Two 5 mm steel plates are bolted flat against the sides of a hollow-section frame, 80 mm wide with walls of 4 or 5 mm. The walls are too thin for a thread, and a tightened bolt would squeeze the section in. Design the piece that gives each pair of opposite bolts its thread.

Datum: the middle of the section's width; the plates lie at 40 mm on either side and must sit flat. Bolts: M10 × 16 flange bolts, one from each side on one line, through 11 mm holes. Each bolt also passes up to about 1 kN sideways from plate to frame. The frame is painted steel, used indoors. There are ten such places in each machine, so 2,000 a year.

One bar right through the section solves both problems: it holds the threads, and it props the walls apart so that full bolt tension reaches only the bar. It is 80 mm long, flush with both faces.

A diameter of 20 mm leaves 5 mm of steel round an M10 thread. The bolt reaches 11 mm past the plate, so each end is threaded 15 mm deep. The 2 mm chamfers form the groove for a weld to the wall, which is dressed flush so that the plate lies flat.

S235 bright bar welds without preheating and needs only turning to length. Drilling and tapping follow the weld, through a jig, so welding can't pull the threads out of place.

The part in build123d (millimetres):

```python
"""Weld bush. It gives the side plates' bolts their thread in the hollow sections; its chamfers take the weld."""

from build123d import *

PITCH = {3: 0.5, 4: 0.7, 5: 0.8, 6: 1, 8: 1.25, 10: 1.5, 12: 1.75, 16: 2}
ARM_W = 80
WELD_BUSH_D = 20
PZ = (0, 0, 1)
NZ = (0, 0, -1)
DOWN = (Align.CENTER, Align.CENTER, Align.MAX)
CUT = Mode.SUBTRACT


def spot(x, y, z, out=PZ):
    """A place on a face, looking out of it: a screw stands there, a hole goes in there."""
    return Location(Plane((x, y, z), z_dir=out))


def profile(*corners):
    """The half section of a turned piece through (diameter, z), or (diameter, z, chamfer); a negative chamfer is a radius."""
    with BuildSketch() as sketch:
        with BuildLine():
            Polyline(*[(c[0] / 2, c[1]) for c in corners], close=True)
        make_face()
        for d, z, edge in (c for c in corners if len(c) > 2):
            (chamfer if edge > 0 else fillet)(sketch.vertices().sort_by_distance((d / 2, z, 0))[0], abs(edge))
    return Plane.XZ * sketch.face()


def holes(d, depth, places):
    with Locations(*places):
        Cylinder(d / 2, depth, align=DOWN, mode=CUT)


def tapped(m, depth, places):
    """A blind thread, drilled three pitches deeper."""
    holes(m, depth, places)
    holes(round(m - PITCH[m] + 0.01, 1), depth + 3 * PITCH[m], places)


d = WELD_BUSH_D
edge = 2

with BuildPart() as part:
    revolve(profile((0, -ARM_W / 2), (d, -ARM_W / 2, edge), (d, ARM_W / 2, edge), (0, ARM_W / 2)))
    tapped(10, 15, [spot(0, 0, ARM_W / 2), spot(0, 0, -ARM_W / 2, NZ)])

result = part.part
```
